The head of a toy dinosaur is a stack of flat layers, and this layer lies on each side of the central neck plate to thicken the neck and hold its ribs. The datum is the front of the chest wall, on the body's axis. Keys of 4 x 2.5 mm cross the stack at 61 mm forward and 7.5 mm up, at 38.3 and 24 mm, both rising 32 degrees toward the tail, and at 30 and 1.7 mm, rising 47 degrees. Two ribs have feet 4 x 2.5 mm, 2.5 mm deep, at 21.9 and 12 mm, rising 67 degrees, and at 13 and 4.1 mm, rising 63 degrees. The neck plate reaches 74.6 mm forward; 12 mm ahead of the wall it spans from 13 mm below the axis to 25 mm above. Loads are those of handling. The plywood is gauged and sorted in steps of 0.1 mm, 2.5 mm being the nominal size, and slots, keys and feet are cut to suit each batch's thickness. 40,000 a year.

One layer has to reach from the front key to the rear rib, so it runs from about 65 mm ahead of the wall to about 4 mm, and stays clear of the wall itself. It is 2.5 mm plywood, as deep as the ribs' feet, so these end flush against the neck plate.

Three slots fit the keys. They are far apart and not in one line, which keeps the layer from turning. Two more slots, 3.9 x 2.4 mm, grip the ribs' feet with 0.1 mm of squeeze.

At the neck the outline is set back from the neck plate's edge, so the neck steps inward toward its edges and looks rounded.

Nothing on the piece has a front or a back face. Turned over, it serves the other side of the head, so a single laser drawing covers both sides. Only the slots' width is set anew for each batch of sheet, 0.1 mm under its gauged thickness: slots left at 2.4 mm would have no squeeze on 2.4 mm sheet.

The part in FreeCAD (millimetres):

```python
"""Neck overlay."""

import FreeCAD as App
import Part
from FreeCAD import Vector

T = 2.5  # sheet, as gauged for the batch
GRIP = 0.1  # a slot is this much smaller than its tab
PEG = 4  # width of the keys and of the ribs' feet
SLOT_BULGE = 0.45  # the keys' slots have round ends, which stand out this far
LONG_KEYS = [(-61, 7.5, 32), (-38.3, 24, 32)]  # x, y, angle
SHORT_KEY = (-30, 1.7, 47)
NECK_RIBS = [(-21.9, 12, 67), (-13, 4.1, 63)]  # middle of the tab, angle
SKULL = [(-34, 26), (-38, 27.8), (-43, 26), (-55, 16.6), (-63, 10.8), (-65.2, 6.8), (-62, 3.2), (-56, 5.6), (-49, 9), (-42, 4), (-34, -2), (-28.5, -2)]
NECK_OVERLAY = [
    [(-31.8, 22.3), *SKULL],
    [(-24.6, 3.2), (-20.4, 1.6), (-17, -0.8), (-12, -5.2), (-8.9, -6.7), (-5.5, -5.3), (-4, 0.9), (-3.8, 5.1), (-4.1, 9), (-5.7, 11.8), (-8.8, 14.1), (-16, 19.3),
     (-23.5, 24.3), (-26.3, 25.5), (-28.6, 24.9)]]


def outline(runs):
    """A face inside curved runs."""
    edges = []
    for run, following in zip(runs, runs[1:] + runs[:1]):
        curve = Part.BSplineCurve()
        curve.interpolate([Vector(x, y, 0) for x, y in [*run, following[0]]])
        edges.append(curve.toShape())
    return Part.Face(Part.Wire(edges))


def spot(x, y, angle=0):
    return App.Placement(Vector(x, y, 0), App.Rotation(Vector(0, 0, 1), angle))


def mortise(length):
    """The slot for a tab, along x."""
    x, y = length - GRIP, T - GRIP
    return Part.makeBox(x, y, T, Vector(-x / 2, -y / 2, -T / 2))


def round_mortise(length):
    """The slot for a tab, along x, with round ends."""
    x, y, z = (length - GRIP) / 2, (T - GRIP) / 2, -T / 2
    a, b, c, d = Vector(-x, -y, z), Vector(x, -y, z), Vector(x, y, z), Vector(-x, y, z)
    wire = Part.Wire([
        Part.LineSegment(a, b).toShape(),
        Part.Arc(b, Vector(x + SLOT_BULGE, 0, z), c).toShape(),
        Part.LineSegment(c, d).toShape(),
        Part.Arc(d, Vector(-x - SLOT_BULGE, 0, z), a).toShape(),
    ])
    return Part.Face(wire).extrude(Vector(0, 0, T))


face = outline(NECK_OVERLAY)
plate = face.extrude(Vector(0, 0, T / 2)).fuse(face.extrude(Vector(0, 0, -T / 2))).removeSplitter()

slots = [round_mortise(PEG).transformed(spot(*key).toMatrix()) for key in [*LONG_KEYS, SHORT_KEY]]
slots += [mortise(PEG).transformed(spot(*rib).toMatrix()) for rib in NECK_RIBS]
for slot in slots:
    plate = plate.cut(slot)

result = plate
Part.show(result)
```
